A robot's electronics cabinet, 498 x 620 mm outside with a 22 mm flange round its open top, needs a lid that also carries a harvest crate of 21 kg. From the centre of the cabinet's top, four crate pegs stand at 140 and 200 mm and four corner guides at 223 and 266 mm, each held by one M4 screw from below. Four hinges on one long side are centred 75 and 225 mm each way, with M4 screws 40 mm apart, 12.5 mm below the cabinet's top. Their leaves meet the lid 4.5 mm outside the wall, and the pins lie 7 mm further out. Together they hold 14 N m, and the lid must stay where it is left. It is lifted by a steel lip of 0.1 kg, welded on along the opposite long side. It gets sprayed; 30 a year.

I fold it from one sheet of DC01: a flat top with a 24 mm skirt on all four sides, 507 × 629 mm. The skirt hangs 3 mm clear of the walls, sheds water outside them, stiffens the edge and gives the hinges their face. Each side of the skirt stops 3 mm short of the corners, and those gaps fall outside the walls, so I save four welds.

The hinges set the thickness. At 1.52 mm the lid weighs 4.4 kg, and 4.4 × 9.81 × 0.26 = 11.2 N m, which leaves something for pegs and guides, and for the lip, which takes 0.1 × 9.81 × 0.5 = 0.5 N m. At 1.9 mm the bare lid would already take the whole 14 N m, and with pegs and guides on it would sink. The thin top pays for this under a full crate: I expect it to sag about 3 mm between the flanges, at low stress. All holes are 4.5 mm and cut flat before folding.

The part in OpenSCAD (millimetres):

```openscad
// Lid.

$fn = 96;

THIN = 1.52;
CLEAR_4 = 4.5;
DECK_Z = 395;
CAB_H = 324;
CAB_Y = 610;
LID_W = 507;
LID_L = 629;
LID_H = 24;
LID_Z = DECK_Z + CAB_H + THIN;
HINGE_YS = [385, 535, 685, 835];
HINGE_PITCH = 40;
HINGE_RISE = 11;
HINGE_Z = LID_Z - LID_H - 1;
PEG_AT = [140, 200];
RETAINER_AT = [223, 266];

bend = 2 * THIN;
eps = 0.01;

function arc(c, r, from, to, n = 24) =
    [for (i = [0:n]) let (a = from + (to - from) * i / n) c + r * [cos(a), sin(a)]];

module corners(w, h) {
    for (x = [-1, 1], y = [-1, 1])
        translate([x * w / 2, y * h / 2, 0]) children();
}

// Drills down from z = 0.
module drill(d, depth) {
    translate([0, 0, -depth - eps]) cylinder(d = d, h = depth + 2 * eps);
}

// A flange bent at an inside radius of one thickness; the origin is the middle of the line where the outer faces would meet.
// It runs along y and hangs down, with the lid on its +x side.
module flange(width, height, t) {
    r = 2 * t;
    rotate([-90, 0, 0])
        linear_extrude(width, center = true)
            polygon(concat(
                [[r + eps, 0]],
                arc([r, r], r, 270, 180),
                [[0, height], [t, height]],
                arc([r, r], t, 180, 270),
                [[r + eps, t]]
            ));
}

// Its top face is z = 0.
module lid() {
    difference() {
        union() {
            translate([-(LID_W - 2 * bend) / 2, -(LID_L - 2 * bend) / 2, -THIN])
                cube([LID_W - 2 * bend, LID_L - 2 * bend, THIN]);
            for (way = [0, 180]) {
                rotate(way) translate([-LID_W / 2, 0, 0])
                    flange(LID_L - 2 * bend, LID_H, THIN);
                rotate(way + 90) translate([-LID_L / 2, 0, 0])
                    flange(LID_W - 2 * bend, LID_H, THIN);
            }
        }
        for (at = [RETAINER_AT, PEG_AT])
            corners(2 * at[0], 2 * at[1]) drill(CLEAR_4, THIN);
        for (y = HINGE_YS, x = [-HINGE_PITCH / 2, HINGE_PITCH / 2])
            translate([-LID_W / 2, y + x - CAB_Y, HINGE_Z + HINGE_RISE - LID_Z])
                rotate([0, -90, 0]) drill(CLEAR_4, THIN);
    }
}

lid();
```
